Design the bridge that carries a small servo column across an open-topped case. Datum: case centre at rim height, y to the rear. The case offers a 7 mm wide corbel from y -33 to -27 with a screw hole at y -30, and seats on side walls 54 mm apart at y 27 to 32, all at z -7.2; side screws enter at y 29.5, z -3.6. The column's foot, 17.4 wide and 5.2 high, lies from y -5.2 to 14.8, flush with the rim, and is screwed from below at (±5, 7.9). The servo's ear, 11.8 wide, reaches z -5 and, with its screw, y -8.9. A circuit board needs 2 mm below it and has holes at (±7.2, 24.8). A battery lug, 14 wide and turned 2.5 degrees, is screwed on from behind at (18.1, 38.9), with holes 7 mm apart at z -3.6. The column brings 50 N down and 0.18 N m about y. Indoors, 200 a year.

A strip 24 mm wide and 7.2 mm thick fills the height between seats and rim. The foot drops into a pocket 5.2 mm deep with 0.2 mm clearance a side, which places it. Under the twist one edge of the foot bears on the pocket's floor, and the far screw holds it down with about 180 N mm / 13.5 mm = 13 N. A narrower extension of the pocket clears the servo's ear and screw head.

The pocket leaves a 2 mm floor and two 3.1 mm rims. With 50 N in the middle of a 59.5 mm span, that section sees 744 N mm × 4.75 / 339 mm⁴ = 10 MPa, which PLA carries.

At the rear a lintel runs the full 54 mm between the side walls and ties their free ends together. A pad reaching 7 mm behind it gives the lug's screws their length. Two bosses 2 mm high hold the circuit board.

It is printed on its underside with the pocket open upward. The holes are drilled, and those for the column's screws are countersunk from below.

CAD program (build123d, mm):

```python
"""Deck. A strip with a lintel across its rear end, onto which the side walls' free ends spring; z = 0 is its underside."""

from build123d import *

CLEAR = 0.2  # a side, where a print takes another part
LEAD_IN = 0.3
FLOOR = 2  # under the pocket
DECK_SCREW = (1.4, 10, 2.7, 1.16)
SMALL_SCREW = (2, 8, 3.8, 1.66)
HOLDER_SCREW, LINTEL_SCREW = (2.2, 6.5, 4.4, 1.1), (2.2, 9.5, 4.4, 1.1)  # ISO 7050, countersunk
PILOT = {1.4: 1.1, 1.7: 1.35, 2: 1.6, 2.2: 1.75}
THROUGH = {1.4: 1.7, 1.7: 1.9, 2: 2.2, 2.2: 2.4, 2.5: 2.8}
TIP_ROOM = 0.6  # of a pilot hole, beyond its screw
TOWER_TOP = 26.6
EAR_Z = 17
HOLDER_W = 17.4
HOLDER_WALL = 3
FOOT_T, FOOT_L = 5.2, HOLDER_WALL + EAR_Z
POCKET_W = 12.4  # takes a 9 g servo of 11.8 to 12.2
FOOT_SCREW_PITCH = 10
END_PLAY = 0.4
ARM_IN = (HOLDER_WALL + TOWER_TOP) / 2 + END_PLAY
CELL = 7.9
CASE_W, CASE_D, CASE_H, WALL = 60, 72, 30, 3
INNER_W = CASE_W - 2 * WALL
INNER_FRONT = WALL - CASE_D / 2
CORBEL_D = 6
BOSS_D = 5
DECK_W, DECK_T = 24, FOOT_T + FLOOR
DECK_Z = CASE_H - DECK_T
LINTEL_Y, LINTEL_T = 29.5, 5
LINTEL_PILOT = LINTEL_SCREW[1] - WALL + TIP_ROOM
DECK_SCREW_Y, DECK_SCREW_WELL, DECK_SCREW_SINK = INNER_FRONT + CORBEL_D / 2, 3, 1.6
EAR_ROOM = 4.4  # for the ear and its screw head
FOOT_SCREW_AT = -CELL  # along the servo's shaft, which points to the front
ACCESS_AT = [(side * FOOT_SCREW_PITCH / 2, -FOOT_SCREW_AT) for side in (-1, 1)]
PCB_T = 1.6
LINK_Y = 31.3
LINK_STAND = 2
LINK_HOLES = [(-7.2, -6.5), (7.2, -6.5)]
LINK_PILOT = SMALL_SCREW[1] - PCB_T + TIP_ROOM
CELL_D = 18.4
SLEEVE_T = 0.5
PACK_R = CELL_D / 2 + SLEEVE_T
PACK_X, PACK_Y, PACK_YAW = 22.2, -54, 2.5
TAIL_END = 93
FLANGE_T = 4
PACK_END = TAIL_END + FLANGE_T
LUG_W, LUG_PAD, LUG_SCREW_PITCH = 14, 9, 7
LUG_PILOT = LINTEL_SCREW[1] - FLANGE_T + TIP_ROOM
ON = (Align.CENTER, Align.CENTER, Align.MIN)
FLIP = Rot(180, 0, 0)
PACK = Location((PACK_X, PACK_Y, CASE_H + PACK_R), (0, 0, PACK_YAW))
LUG_HEADS = [Location((side * LUG_SCREW_PITCH / 2, PACK_END, -PACK_R - DECK_T / 2), (-90, 0, 0)) for side in (-1, 1)]
LUG_PILOTS = [Pos(0, 0, -DECK_Z) * PACK * head * Pos(0, 0, -FLANGE_T) for head in LUG_HEADS]  # in the deck

front, rear = INNER_FRONT + CLEAR, LINTEL_Y + LINTEL_T / 2
foot_end = ARM_IN - END_PLAY - FOOT_L
bosses = [(x, LINK_Y + y) for x, y in LINK_HOLES]
with BuildPart() as deck:
    with BuildSketch():
        with Locations((0, (front + rear) / 2)):
            Rectangle(DECK_W, rear - front)
        with Locations((0, LINTEL_Y)):
            Rectangle(INNER_W, LINTEL_T)
        # Pad for the pack's lug
        with Locations(Location((PACK_X, PACK_Y), PACK_YAW) * Pos(0, TAIL_END - LUG_PAD / 2)):
            Rectangle(LUG_W, LUG_PAD)
    extrude(amount=DECK_T)
    chamfer(deck.edges().group_by(Axis.Z)[0], LEAD_IN)
    # Pocket for the holder's foot and the servo's lower ear
    with BuildSketch(Plane.XY.offset(FLOOR)):
        with Locations((0, foot_end + FOOT_L / 2)):
            Rectangle(HOLDER_W + 2 * CLEAR, FOOT_L + 2 * CLEAR)
        with Locations((0, foot_end)):
            Rectangle(POCKET_W + CLEAR, 2 * EAR_ROOM)
    extrude(amount=FOOT_T, mode=Mode.SUBTRACT)
    chamfer(deck.faces().sort_by(Axis.Z)[-1].inner_wires()[0].edges(), LEAD_IN)
    with Locations(*[Location(at) * FLIP for at in ACCESS_AT]):
        CounterSinkHole(THROUGH[HOLDER_SCREW[0]] / 2, HOLDER_SCREW[2] / 2, FLOOR, 90)
    with Locations((0, DECK_SCREW_Y, DECK_T)):
        CounterBoreHole(THROUGH[DECK_SCREW[0]] / 2, DECK_SCREW_WELL / 2, DECK_SCREW_SINK)
    with Locations(*[Location((side * INNER_W / 2, LINTEL_Y, DECK_T / 2), (0, side * 90, 0)) for side in (-1, 1)]):
        Hole(PILOT[LINTEL_SCREW[0]] / 2, LINTEL_PILOT)
    with Locations(*LUG_PILOTS):
        Hole(PILOT[LINTEL_SCREW[0]] / 2, LUG_PILOT)
    # Bosses under the link board
    with Locations(*[(x, y, DECK_T) for x, y in bosses]):
        Cylinder(BOSS_D / 2, LINK_STAND, align=ON)
    with Locations(*[(x, y, DECK_T + LINK_STAND) for x, y in bosses]):
        Hole(PILOT[SMALL_SCREW[0]] / 2, LINK_PILOT)

result = deck.part
```
